- Supports a leaning bundle of 100 banknotes, 12 mm thick, long edge down, and leads it into the feed nip. Notes are 120 x 62 to 160 x 82 mm; a bundle weighs about 1 N.
- Datum: x from the middle, y rearward, z up from the table.
- Nip at (y, z) = (73.1, 95.7), under 38 mm tyres centred at (65, 113). The pad surface there rises 25° to the rear and ends 5.9 mm behind the nip.
- A steel sheet, 0.15 x 104 mm, is glued on in the pad's plane and ends 15.8 mm behind the nip.
- Swinging carrier: cheeks with outer faces at x = ±87.2 and M3 threads at (119, 122) and (104.5, 106). It turns 3.3° on a 5 mm rod at (110, 112).
- Frame plates: inner faces at x = ±94. Rear panel: top at z = 150, y = 136.5.
- A 5 mm sensor at (120, 123) looks forward at the notes.
- It lies over the mains supply, so it must not feed a fire.

The bundle has to fan out into a wedge, so the surface starts at the pad's 25°, steepens to 49° and then to about 80°, with large radii between. Its top rolls back toward the rear panel. Flame resistance and this shape lead to a moulding in ABS V0, 2.5 mm thick.

Two ribs stand at least 170 mm apart, which leaves 5 mm on each side of the longest note. The lower end has a recess for the steel sheet. Notes step down 0.35 mm onto the sheet, so no edge can catch them.

End walls lap the carrier's cheeks from outside and take two screws each. Round the rod, bushes reach out to x = ±93.5, so the plate can shift only 0.5 mm toward either side of the frame.

A tube behind the surface aims the sensor. The mould draws to the front, with slides for the ends.

CAD program (CadQuery, mm):

```python
"""Hopper plate. Rides on the pad carrier, and bears none of the gate's load."""

import cadquery as cq
from math import copysign, cos, radians, sin, tan

SIDES = (-1, 1)


def step(start, length, angle):
    return start[0] + length * cos(radians(angle)), start[1] + length * sin(radians(angle))


def seen(frame, y, z):
    """Where a point of a tilted frame lies in the side view."""
    return tuple((frame * cq.Location((0, y, z))).toTuple()[0])[1:]


WALL = 2.5
DRAFT = 1
PLAY = 0.2
CLEAR = 3.4
INSIDE = 94
HALF = INSIDE - 0.5
FEED = (65, 113)
FEED_D = 38
EYE_SEAT = 5.1
EYE_TUBE = 8
GATE = 0.1
PAD_ANGLE = 25
PAD_T = 2
PAD_BEHIND = 6
PAD_STEP = 0.5
FINGER_SEAT = 16
PAD = cq.Location((0, *step(FEED, FEED_D / 2 + GATE, PAD_ANGLE - 90)), (1, 0, 0), PAD_ANGLE)
HOPPER = [(134.5, 162), (123.5, 158, 9), (119.5, 136.5, 14), (*seen(PAD, 22, PAD_STEP), 25), seen(PAD, PAD_BEHIND, PAD_STEP)]
HOPPER_HALF, HOPPER_CORNER = 89.5, 11
HOPPER_HEEL = seen(PAD, PAD_BEHIND + 1.8, -PAD_T)  # a flat for the mould's gate
PIVOT, ROD_D, HOPPER_SCREWS, HOPPER_EYE = (110, 112), 5, [(119, 122), (104.5, 106)], (120, 123)
NOTE_HALF, NOTE_RIB = 85, [(80, 98.6), (93, 104), (113, 127), (96.5, 126.5, 3), (80, 108, 3)]  # ribs keep the bundle near the middle


def outline(corners):
    points = [c[:2] for c in corners]
    sketch = cq.Sketch().polygon([*points, points[0]])
    for c in corners:
        if len(c) > 2 and c[2]:
            sketch = sketch.vertices(cq.NearestToPointSelector((c[0], c[1], 0))).fillet(c[2]).reset()
    return sketch


def shifted(corners, d):
    """The corners of an open run moved d to its left."""
    spots, out = [cq.Vector(c[0], c[1]) for c in corners], []
    for k, (spot, c) in enumerate(zip(spots, corners)):
        a, b = (spot - spots[k - 1]).normalized(), (spots[(k + 1) % len(spots)] - spot).normalized()
        if k in (0, len(spots) - 1):
            a = b = a if k else b
        spot = spot + cq.Vector(-a.y - b.y, a.x + b.x) * (d / (1 + a.dot(b)))
        out.append((spot.x, spot.y, max(c[2] - d * copysign(1, a.cross(b).z), 0.4) if len(c) > 2 and c[2] else 0))
    return out


def band(corners, t):
    """The section of a wall t thick to the left of a run of corners."""
    return [*corners, *shifted(corners, t)[::-1]]


def prism(corners, half):
    """A side view outline, extruded to half on each side of the middle."""
    return cq.Workplane("YZ", origin=(-half, 0, 0)).placeSketch(outline(corners)).extrude(2 * half)


def post(d, length, base, direction):
    """A round boss, d across at its end, with draft."""
    return cq.Workplane(obj=cq.Solid.makeCone(d / 2 + length * tan(radians(DRAFT)), d / 2, length, cq.Vector(*base), cq.Vector(*direction)))


run = shifted(HOPPER, 1)
behind = prism([*run, (run[-1][0], 60), (140, 60), (140, 164)], 100)
cheek = prism([(86, 100), (117, 101, 5), (125, 124, 4), (123, 142), (86, 142)], 100)
note_rib = prism(NOTE_RIB, 100)

part = prism(band(HOPPER, WALL), HOPPER_HALF)
# notes step down onto the finger sheet
part = part.cut(cq.Workplane(cq.Plane(PAD)).box(200, FINGER_SEAT, 2, centered=(True, False, False)))

for side in SIDES:
    wall = (
        cq.Workplane("XY", origin=(0, 0, 90))
        .polyline([(side * HOPPER_HALF, 75), (side * HOPPER_HALF, 130), (side * (HOPPER_HALF - 1.9), 130), (side * (HOPPER_HALF - 2.4), 75)])
        .close()
        .extrude(60)
        .intersect(cheek)
        .intersect(behind)
    )
    rib = (
        cq.Workplane("XZ", origin=(side * (NOTE_HALF + 1.1), 114, 112.5))
        .rect(2.2, 45)
        .extrude(35, taper=0.6)
        .intersect(note_rib)
    )
    boss = post(8.5, HALF - HOPPER_HALF, (side * HOPPER_HALF, *PIVOT), (side, 0, 0))
    part = part.union(wall).union(boss).union(rib)

eye_y, eye_z = HOPPER_EYE
part = part.union(post(EYE_TUBE, 18, (0, eye_y - 18, eye_z), (0, 1, 0)).intersect(behind))
part = part.cut(cq.Workplane(obj=cq.Solid.makeCone(EYE_SEAT / 2, EYE_SEAT / 2 + 0.2, 20, cq.Vector(0, eye_y - 20, eye_z), cq.Vector(0, 1, 0))))

for side in SIDES:
    inner = cq.Workplane("YZ", origin=(side * (HOPPER_HALF - WALL), 0, 0))
    part = part.cut(inner.pushPoints([PIVOT]).circle((ROD_D + PLAY) / 2).extrude(side * (WALL + 10)))
    part = part.cut(inner.pushPoints(HOPPER_SCREWS).circle(CLEAR / 2).extrude(side * (WALL + 10)))

part = part.cut(cq.Workplane("XY", origin=(0, 110, HOPPER_HEEL[1])).rect(200, 100).extrude(-30))
part = part.faces(">Y").edges("not |X").fillet(HOPPER_CORNER)

result = part
```
